When a rover's leg jams, its drive must slip at 18 to 24 Nm instead of breaking; this part is the inner half of that slipping joint. It sits on a gearhead shaft of 12 mm with a 4 x 4 x 18 mm key that stands 1.5 mm out of the shaft. Retaining compound keeps it from sliding along the shaft. Around it lies a waved spring-steel tolerance ring, 14.8 mm wide, made to work between a 20 mm track and a 22 mm bore. That bore belongs to an aluminium hub, is 18 mm deep and must stay centred on the shaft while it slips. Eight a year are needed, for dry running at -10 to 40 °C.

The key sets the material. At 24 Nm it pushes with 24 / 0.006 = 4,000 N on 1.5 x 18 mm, or 148 MPa, and the ring rubs on the outside at every slip. I take 42CrMo4 steel, turned, with a broached keyway.

The sleeve is 18 mm long, the full depth of the hub's bore, so the key bears over its whole length. The ring's track is 20 mm across and 15 mm wide. A land of 1.5 mm at each end keeps the ring from walking out. The lands measure 21.96 mm in the hub's 22 mm bore, so they also centre the hub while it slips.

Over the middle of the keyway 2.2 mm of steel remains below the track, and over its corners 1.95 mm. A chamfer on the outer edge leads the sleeve into the hub.

CAD program (build123d, mm):

```python
"""Slip sleeve. Keyed to the gearhead. When a leg jams it turns on inside the tolerance ring, and the rotor's energy goes into that slip."""

import math
from build123d import *

LEAD_IN, SLIP = 0.5, 0.04  # chamfer of bores and spigots; play of a spigot, off the shaft
GEAR_SHAFT_D = 12
CLUTCH_D, CLUTCH_L, CLUTCH_TRACK = 22, 18, (20, 15)  # slip clutch in the gearhead's hub: its bore and depth; diameter and width of the tolerance ring's track
GEAR_KEY = (4, 4, CLUTCH_L, 2.5, 1.8)


def outline(*steps):
    """A face through corners (x, y); ((x, y), (x, y)) is an arc through the first point to the second."""
    edges, here = [], steps[0]
    for step in [*steps[1:], steps[0]]:
        end = step[1] if isinstance(step[0], tuple) else step
        if math.dist(here, end) > 1e-6:
            edges.append(Edge.make_three_point_arc(here, *step) if end is not step else Edge.make_line(here, end))
        here = end
    face = Face(Wire(edges))
    return face if face.normal_at().Z > 0 else -face


def section(*points):
    """Half a turned section, from points (diameter, z)."""
    return Plane.XZ * outline(*((d / 2, z) for d, z in points))


def hub_keyway(key, bore):
    return outline((0, -key[0] / 2), (bore / 2 + key[4], -key[0] / 2), (bore / 2 + key[4], key[0] / 2), (0, key[0] / 2))


CLUTCH_LAND = (CLUTCH_L - CLUTCH_TRACK[1]) / 2
SLIP_SLEEVE_SECTION = [(GEAR_SHAFT_D + 1, 0), (CLUTCH_D - SLIP, 0), (CLUTCH_D - SLIP, CLUTCH_LAND), (CLUTCH_TRACK[0], CLUTCH_LAND), (CLUTCH_TRACK[0], CLUTCH_L - CLUTCH_LAND),
                       (CLUTCH_D - SLIP, CLUTCH_L - CLUTCH_LAND), (CLUTCH_D - SLIP, CLUTCH_L - LEAD_IN), (CLUTCH_D - 1, CLUTCH_L), (GEAR_SHAFT_D, CLUTCH_L), (GEAR_SHAFT_D, LEAD_IN)]

with BuildPart() as part:
    revolve(section(*SLIP_SLEEVE_SECTION), Axis.Z)
    extrude(hub_keyway(GEAR_KEY, GEAR_SHAFT_D), CLUTCH_L, mode=Mode.SUBTRACT)

result = part.part
```
